- Slides on a vertical column and carries a template arm; a pinion raises it over 158 mm.
- Datum: column axis, mid-height. Column Ø44.96; a 12 mm wide rack stands out at its back, tips 28 mm from the axis.
- The pinion (Ø33, 14 wide, Ø12 shaft) lies crosswise, 41.5 mm behind the axis. It enters from the handwheel side, followed by a Ø36 bush.
- On the far side, two Ø26 × 1.5 friction discs squeeze a wall of this part with 300 N.
- A welded arm, 46 wide and 81 deep, joins the front.
- An M8 knob locks against the column; two M6 × 16 screws take up play at the rack.
- Load: 50 N·m. Play may drop the template, 562 mm out, by 0.5 mm at most.
- Five a year.

Play sets the height. The 45 mm bore has 0.04 mm of clearance. Over a 100 mm tall hub, that lets the template drop about 0.04 × 562/100 = 0.2 mm. A 40 mm hub would exceed the limit.

It is milled from an S235 block, because it must weld to the arm and holds seats in several directions. The bore is finished after welding. The keyway is then slotted, because no milling cutter leaves its square corners over 100 mm.

The body is Ø76, a 15.5 mm wall. The 12.04 mm keyway is cut into this wall and backed by a rib, so the rack also stops the arm turning. Only the middle 44 mm swells into a box for the pinion, which saves weight. The 34 mm pinion pocket and 36 mm bush seat open towards the handwheel. Opposite them, a 12.5 mm wall remains for the friction discs.

The M8 thread is at mid-height. The two M6 threads sit 32 mm above and below it, so they steady the arm at two levels.

The part in build123d (millimetres):

```python
"""Arm hub."""

import math
from collections import namedtuple
from build123d import *

FIT = 0.04                  # sliding fit on the rack, added to the keyway's width
COLUMN_D = 45
ARM_HUB_H = 100
ARM_HUB_D = 76
ARM_RIB_X, ARM_RIB_HALF, GEARBOX_X, GEARBOX_HALF, ARM_HUB_CORNER = -47, 13, -64, 22, 11
LIFT_MODULE, LIFT_TEETH, LIFT_RACK_W, LIFT_RACK_R, LIFT_PINION_W = 1.5, 20, 12, (20.5, 28), 14
LIFT_X = -(LIFT_RACK_R[1] - LIFT_MODULE + LIFT_MODULE * LIFT_TEETH / 2)
LIFT_SHAFT_D = 12
LIFT_POCKET_D = 34
LIFT_BUSH_D = 36
LIFT_PLAY = 0.3
LOCK_SCREW_D = 8
LINING_T = 1.5
BRAKE_SEAT_D = 28
BRAKE_SEAT_Y = 21
GIB_X, GIB_Z, GIB_SEAT_D, GIB_M, GIB_L = -25.5, 32, 8, 6, 16                # two brass-tipped screws take the play out of the hub's keyway
X = Vector(1, 0, 0)
Y = Vector(0, 1, 0)
ON_FLOOR = (Align.CENTER, Align.CENTER, Align.MIN)
PITCH = {3: 0.5, 4: 0.7, 5: 0.8, 6: 1, 8: 1.25, 10: 1.5, 12: 1.75, 14: 2, 16: 2}
TAP_DRILL = {3: 2.5, 4: 3.3, 5: 4.2, 6: 5, 8: 6.8, 10: 8.5, 12: 10.2, 14: 12, 16: 14}


def stepped(z, *steps, edge=0.5, bore=False):
    """Outline (r, z) of a shaft or bore from z upward. A step is (diameter, end) or (diameter, end, chamfer); outer edges are chamfered."""
    points, side = [], 1 if bore else -1
    for k, (d, end, *own) in enumerate(steps):
        r, c = d / 2, own[0] if own else edge
        low, high = (c and (n in (-1, len(steps)) or side * (steps[n][0] - d) > 2 * c + 0.1) for n in (k - 1, k + 1))
        points += [(r + side * c, z), (r, z + c)] if low else [(r, z)]
        points += [(r, end - c), (r + side * c, end)] if high else [(r, end)]
        z = end
    return points


def section(outside, inside=None):
    """The half section of a round piece about z."""
    inside = inside or [(0, outside[0][1]), (0, outside[-1][1])]
    points = [*outside, *reversed(inside)]
    points = [p for p, q in zip(points, points[1:] + points[:1]) if p != q]
    return Face(Wire.make_polygon([(r, 0, z) for r, z in points]))


Drilled = namedtuple("Drilled", "at along d depth tap tap_depth ream sink cbore", defaults=(None,) * 5)


def tapped(at, along, m, depth, through=False, **more):
    """A threaded hole. A blind one is drilled three pitches deeper than its thread."""
    return Drilled(Vector(at), along, TAP_DRILL[m], depth if through else depth + 3 * PITCH[m], m, depth, **more)


def reamed(at, along, d, depth):
    return Drilled(Vector(at), along, round(d - (0.3 if d > 8 else 0.2), 1), depth, ream=d)


def drill(holes):
    """Cuts the holes from the part that is being built."""
    for h in holes:
        r = (h.tap or h.ream or h.d) / 2
        wall = [(r, 0), (r, -(h.tap_depth or h.depth))]
        if h.tap and h.depth > h.tap_depth:
            wall += [(h.d / 2, -h.tap_depth), (h.d / 2, -h.depth)]
        if h.cbore:
            wall[:1] = [(h.cbore[0] / 2, 0), (h.cbore[0] / 2, -h.cbore[1]), (r, -h.cbore[1])]
        if h.sink:
            wall[:1] = [(h.sink / 2, 0), (r, r - h.sink / 2)]
        tool = Solid.revolve(section(wall, [(0, 0), (0, -h.depth - 0.3 * h.d)]), 360, Axis.Z)
        add(tool.moved(Location(Plane(h.at, z_dir=-h.along))), mode=Mode.SUBTRACT)


def corners_near(sketch, *points):
    return [sketch.vertices().sort_by_distance(Vector(p))[0] for p in points]


ARM_KEYWAY = (LIFT_RACK_W + FIT, LIFT_RACK_R[1] + 0.6)
POCKET_HALF = LIFT_PINION_W / 2 + LIFT_PLAY
POCKET_FLOOR = LIFT_PINION_W / 2 + LINING_T
GIBS = [Vector(GIB_X, LIFT_RACK_W / 2 + GIB_L, side * GIB_Z) for side in (-1, 1)]
ARM_HUB_SEATS = [(Vector(LIFT_X, BRAKE_SEAT_Y, 0), BRAKE_SEAT_D), *((at, GIB_SEAT_D) for at in GIBS)]
BUSH_SET_Y = -14.5                                                          # a set screw holds the bush, so that the pinion can be drawn
ARM_HUB_HOLES = [tapped((0, ARM_HUB_D / 2, 0), -Y, LOCK_SCREW_D, 17, True), reamed((LIFT_X, POCKET_FLOOR, 0), Y, LIFT_SHAFT_D, GEARBOX_HALF - POCKET_FLOOR),
                 tapped((GEARBOX_X, BUSH_SET_Y, 0), X, 4, 5, True), *(tapped(at, -Y, GIB_M, GIB_L, True) for at in GIBS)]


def arm_hub_outline(rear, half):
    """The hub with a rib or the pinion's box behind it."""
    with BuildSketch() as s:
        Circle(ARM_HUB_D / 2)
        Rectangle(-rear, 2 * half, align=(Align.MAX, Align.CENTER))
        meets = -math.sqrt((ARM_HUB_D / 2) ** 2 - half ** 2)
        fillet(corners_near(s, (meets, half), (meets, -half)), ARM_HUB_CORNER)
        fillet(corners_near(s, (rear, half), (rear, -half)), 2)
    return s.sketch


with BuildPart() as p:
    extrude(arm_hub_outline(ARM_RIB_X, ARM_RIB_HALF), ARM_HUB_H / 2, both=True)
    extrude(arm_hub_outline(GEARBOX_X, GEARBOX_HALF), GEARBOX_HALF, both=True)
    revolve(section(stepped(-ARM_HUB_H / 2, (COLUMN_D, ARM_HUB_H / 2), edge=0.8, bore=True)), Axis.Z, mode=Mode.SUBTRACT)
    Box(ARM_KEYWAY[1], ARM_KEYWAY[0], ARM_HUB_H, align=(Align.MAX, Align.CENTER, Align.CENTER), mode=Mode.SUBTRACT)
    for d, floor in ((LIFT_POCKET_D, POCKET_FLOOR), (LIFT_BUSH_D, -POCKET_HALF)):
        with Locations(Plane((LIFT_X, floor, 0), z_dir=-Y)):
            Cylinder(d / 2, ARM_HUB_D, align=ON_FLOOR, mode=Mode.SUBTRACT)
    for at, d in ARM_HUB_SEATS:
        with Locations(Plane(at, z_dir=Y)):
            Cylinder(d / 2, ARM_HUB_D / 2, align=ON_FLOOR, mode=Mode.SUBTRACT)
    drill(ARM_HUB_HOLES)

result = p.part
```
